- Sets the slip torque of an overload clutch by squeezing its springs, up to 3.6 kN.
- Runs on a barrel threaded M35 x 1.5, right-handed, which has two flats milled along it.
- Datum: the face of the steel washer it pushes on. At the worst setting, full thread reaches 7.9 mm above this face and the barrel ends at 9.7 mm. At least 5 turns must engage.
- The washer has twelve tabs that fold up at 50.5 mm across. One of them must find a flat side to lock against every 30 degrees.
- Turned with a spanner, by no more than 150 N on a 250 mm handle; thread and face are greased.
- Room: 75 mm across, 16 mm high.
- Dry indoor air. Yearly need: 10,000.

Twelve tabs and a step of 30 degrees suit a hexagon, and the fold line at 50.5 mm calls for 50 mm across flats. That is a stock bar size, so the flats come free: the nut is sawn from free-cutting steel bar, faced, bored and threaded on a lathe, and zinc plated.

It is 9.5 mm high, which keeps it just inside the barrel's end at the worst setting. After its 0.3 mm mouth chamfer, 7.6 mm of thread engages there, or 5 turns, which carry about 720 N each on average.

With a friction of 0.15 on thread and face, turning takes 3.6 kN x 6.0 mm = 22 N m. That is about 90 N on the handle.

The outer corners are bevelled at 30 degrees from 51 mm across, so they do not cut hands and the spanner finds its way on. The corners on the washer side stay full.

CAD program (FreeCAD, mm):

```python
"""Adjusting nut."""

import math

import FreeCAD as App
import Part
from FreeCAD import Vector

THREAD_D = 35
NUT_AF, NUT_H = 50, 9.5  # for a 50 mm spanner
NUT_FACE_D, NUT_BEVEL, NUT_MOUTH = 51, 30, 0.3

corner_r = NUT_AF / 2 / math.cos(math.radians(30))
points = [
    Vector(corner_r * math.cos(math.radians(a)), corner_r * math.sin(math.radians(a)), 0)
    for a in range(0, 360, 60)
]
hexagon = Part.Face(Part.makePolygon(points + points[:1]))
nut = hexagon.extrude(Vector(0, 0, NUT_H))
nut = nut.cut(Part.makeCylinder(THREAD_D / 2, NUT_H))
nut = nut.makeChamfer(NUT_MOUTH, [e for e in nut.Edges if isinstance(e.Curve, Part.Circle)])

# bevel on the outer corners
base_r = NUT_FACE_D / 2 + NUT_H / math.tan(math.radians(NUT_BEVEL))
bevel = Part.makeCone(base_r, NUT_FACE_D / 2, NUT_H)
# the cone's seam faces a flat, so that it splits no corner
bevel = bevel.rotated(Vector(0, 0, 0), Vector(0, 0, 1), 30)
nut = nut.common(bevel)

result = nut
Part.show(result)
```
